A tall sensor turret stands on a robot's deck and is narrower than the deck. It needs a foot out to each side, so that a sideways knock doesn't work its cemented joints.

Datum: the turret's outer side face x = 0, deck surface y = 0; mm.

- The turret's acrylic side is 3 thick and has a slot 8.6 × 20.3, the long way upright, centred at y 25. The piece is cemented there.
- The deck ends at x 43.
- A sensor shelf overhangs at y 93.
- Above it an ultrasonic sensor looks outward along y 109.5, and its view must stay clear.
- Loads are knocks by hand, with no rated figure.
- Indoor use; two a year, one for each side.

The slot is made for an 8 mm plate, and acrylic cements to acrylic, so I cut the piece from 8 mm clear sheet. A tab 20 mm high enters the slot and ends flush with the inside of the turret's 3 mm side.

The plate's lower edge rests on the deck and runs out to x = 37 mm, which leaves 6 mm to the deck's edge. A knock towards this side presses that edge onto the deck and doesn't just bend the joint.

Height helps the cemented edge but comes near the sensor. At 69 mm the top lies 40 mm below the sensor's axis and well under the shelf. The two outer corners have a 1 mm radius. The plate is alike on both faces, so turned over it serves the other side.

CAD program (build123d, mm):

```python
"""Wing. The clear plate beside the turret; x counts outward from the outer face of the turret's side."""

from build123d import *

ACRYLIC, THICK_ACRYLIC = 3, 8
TURRET_W = 164
TAB_W = 20
WING_X = 119
WING_H = 69
WING_TAB_Z = 25
CORNER = (Align.MIN, Align.MIN)

with BuildPart() as wing:
    with BuildSketch() as outline:
        Rectangle(WING_X - TURRET_W / 2, WING_H, align=CORNER)
        fillet(outline.vertices().group_by(Axis.X)[-1], 1)
        with Locations((0, WING_TAB_Z)):
            Rectangle(2 * ACRYLIC, TAB_W)
    extrude(amount=THICK_ACRYLIC / 2, both=True)

result = wing.part
```
